A robot's control mast stands on a steel seat only 5 mm thick, which holds too little thread for the mast's bolts. On each side of the mast this part sits under the seat and takes two M8 bolts from above, 16 mm either way from a 6 mm dowel that fixes the mast's position; the frame's upright wall runs parallel to that row, 14 mm from the dowel's centre. Somebody leaning on the mast's head with 200 N, 1017 mm above the seat, pulls one bolt with up to 2.2 kN, and no spanner reaches the underside once the robot is built. Yearly need: 300, for dry indoor use.

Loose nuts would turn where no spanner reaches, so the thread belongs in a piece that is fixed for good. I use a bar of 8 mm S235, laser-cut and welded under the seat.

With the seat's 5 mm it makes 13 mm of thread, more than one and a half diameters of an M8. The bar is 58 x 26 mm. Its length leaves 13 mm from each bolt's centre to the end, and spreads the pull over the thin seat. One long edge lies 14 mm from the bolt row, so it meets the upright wall and can be welded there too. The pull then goes into the wall instead of bending the seat.

The dowel's hole sits midway between the bolts. Threads and dowel hole are finished after welding, in line with those of the seat, because two separately finished pieces would not line up.

The part in build123d (millimetres):

```python
"""Nut bar."""

from functools import cache
from build123d import *

FOOT_DOWEL = (6, 24)
BAR_PITCH, BAR_L, BAR_W, BAR_EDGE = 32, 58, 26, 14  # the nut bars under the mast's seat
PLATE_T = 8
CUT = Mode.SUBTRACT
UP, DOWN = (Align.CENTER, Align.CENTER, Align.MIN), (Align.CENTER, Align.CENTER, Align.MAX)
SIDES = (1, -1)


def barrel(d, z0, z1, mode=Mode.ADD):
    with Locations((0, 0, min(z0, z1))):
        Cylinder(d / 2, abs(z1 - z0), align=UP, mode=mode)


def holes(places, d, depth, mode=CUT):
    """Holes that go down each place's z axis; with Mode.ADD, bosses."""
    with Locations(*places):
        Cylinder(d / 2, depth, align=DOWN, mode=mode)


def rounded(width, height, radius, plane=Plane.XY, at=(0, 0)):
    with BuildSketch(plane) as sketch:
        with Locations(at):
            SlotOverall(width, height) if 2 * radius == height else RectangleRounded(width, height, radius)
    return sketch.sketch


@cache
def make_nut_bar():
    """Welded under the mast's seat, and tapped and reamed in line with it, it lengthens the thread and spreads the bolts' pull."""
    with BuildPart() as bar:
        extrude(rounded(BAR_L, BAR_W, 2, at=(0, BAR_EDGE - BAR_W / 2)), PLATE_T)
        holes([Pos(s * BAR_PITCH / 2, 0, PLATE_T) for s in SIDES], 8, PLATE_T)
        barrel(FOOT_DOWEL[0], 0, PLATE_T, CUT)
    return bar.part


result = make_nut_bar()
```
